- Fixes a lithium pack to the plastic floor of a window cleaning robot.
- Pack: 24 x 52 x 29 mm, 72 g, edges rounded by 1.5. Its underside is drawn 1.5 mm above the floor, but no hard stop holds it there.
- Ribs on the floor stand 1.2 mm off the pack's long sides and 0.6 mm off its ends. That room is for swelling and must stay free.
- The robot hangs on upright glass, so the pack pulls sideways with 0.7 N in any direction. Parcel drops add short shocks, which the ribs may catch.
- A soft foam cushion, 6 x 24 mm and 6 thick, presses on the pack from above with about 2 N.
- 50,000 a year.

The ribs must not grip the pack, because it may swell, so the pad has to keep it from sliding about. Double-sided foam tape does that and damps knocks as well. It is cut from sheet on a steel-rule die.

I use the pack's whole footprint, 24 x 52 mm, with corners rounded by 2. On the pack's flat underside, about 1,030 mm², the 0.7 N sideways is only 0.7 kPa, far below what such tape holds for long.

The foam is 2 mm thick in a drawn gap of 1.5. Pressed down by a quarter as the pack goes in, it sticks to floor and pack even if neither is quite flat. It doesn't stay squeezed so far: even soft foam, at 15 kPa on 1,030 mm², would need 15 N, and the cushion gives about 2. The pack then settles up to 0.5 mm higher, which the cushion takes up. The pad doesn't reach beyond the pack, so the room inside the ribs stays free.

CAD program (CadQuery, mm):

```python
"""Battery pad. Double-sided foam tape. The pocket's ribs stand off the pack, so that it can swell by 10%."""

import cadquery as cq

GASKET_T = 2
BATTERY = (24, 52, 29)

result = (
    cq.Workplane("XY")
    .rect(BATTERY[0], BATTERY[1])
    .extrude(GASKET_T)
    .edges("|Z")
    .fillet(2)
)
```
